Job: join one solid copper core, 22 to 26 AWG (0.64 to 0.40 mm), to a circuit board, by being driven over the insulated wire with no stripping. Eight go into each network jack, so 16,000,000 a year.

Take the board's underside as zero, downwards positive. The board is 1.0 thick with a 1.1 hole. The fork hangs in a plastic pocket 3.2 long with round ends, tapering 0.6 degrees a side; it must stay put when pressed in and when a wire is punched. The core comes to rest about 10.5 down, and the wire slot's mouth is at 15.3. The pocket ends at 13.7. Current is 1.5 A, indoors. The joint has to stay tight for the life of the building.

A joint that lasts needs metal that keeps pressing, so the fork is phosphor bronze, 0.4 thick, blanked flat in a progressive die and tinned.

The gap is 0.32. That is 0.08 under the thinnest core and still 0.8 of the thickness, which a punch can hold. A V 1.4 wide leads the wire in, and its edges cut the insulation.

The tines run 6.3 from a round eye of 0.6, which keeps a sharp corner out of the most stressed place. They taper from 2.9 to 2.1 over both, so bending is spread along them and the tips have room in the pocket. The thickest core leaves the gap about 0.1 wider, and the grip on each gauge is to be tested.

Two barbs make the fork 3.25 wide against a pocket of about 3.15 at that depth. The shoulder comes level with the board's underside. The tail, 0.8 wide, stands 0.7 through the board for solder.

CAD program (OpenSCAD, mm):

```openscad
/*
IDC fork.

The shoulder, level with the board's underside, is y = 0. Here y runs up toward the solder tail, so depths below the board are negative.
*/

$fn = 96;

DRAFT = 0.6;
LEAN = tan(DRAFT);
BOARD_T = 1;
TAIL_L = BOARD_T + 0.7;
POCKET_L = 3.2;

FORK_T = 0.4;
FORK_W = 2.9;
FORK_TIP_W = 2.1;
FORK_L = 13.4;
FORK_TAIL_W = 0.8;
FORK_R = 0.2;

GAP_W = 0.32;  // the gap is held to 0.02, and the tines are stiff enough to strip the thinnest core
LEAD_W = 1.4;
LEAD_L = 1;
EYE_D = 0.6;
EYE_AT = 7.1;

TOOTH_AT = 2;
TOOTH_L = 1.4;
TOOTH_LAND = 0.4;
TOOTH_BITE = 0.1;

EPS = 0.01;

// The corners of a symmetric outline, from those of its right half.
function mirrored(right) =
    concat(right, [for (i = [len(right) - 1 : -1 : 0]) [-right[i].x, right[i].y]]);

// Rounds the outer corners, then the inner ones.
module rounded(r) {
    offset(r = -r) offset(delta = r)
        offset(r = r) offset(delta = -r)
            children();
}

// The fork, from its shoulder: solder tail, barbs that bite into the pocket, tapered tines.
module fork_outline() {
    tail = FORK_TAIL_W / 2;
    edge = FORK_W / 2;
    crest = POCKET_L / 2 - (TOOTH_AT + TOOTH_LAND) * LEAN + TOOTH_BITE / 2;

    // the corners of the tail, the shoulder and the tips are rounded
    rounded(FORK_R)
        polygon(mirrored([
            [tail, TAIL_L],
            [tail, 0],
            [edge, 0],
            [edge, -EYE_AT],
            [FORK_TIP_W / 2, -FORK_L]
        ]));

    // the barbs stay sharp
    polygon(mirrored([
        [crest, -TOOTH_AT],
        [crest, -TOOTH_AT - TOOTH_LAND],
        [edge, -TOOTH_AT - TOOTH_L],
        [edge, -EYE_AT]
    ]));
}

// The wire gap, with the V whose edges cut the insulation.
module fork_gap() {
    polygon(mirrored([
        [GAP_W / 2, -EYE_AT],
        [GAP_W / 2, LEAD_L - FORK_L],
        [LEAD_W / 2, -FORK_L],
        [LEAD_W / 2, -FORK_L - EPS]
    ]));
}

linear_extrude(FORK_T)
    difference() {
        fork_outline();
        fork_gap();
        translate([0, -EYE_AT]) circle(d = EYE_D);
    }
```
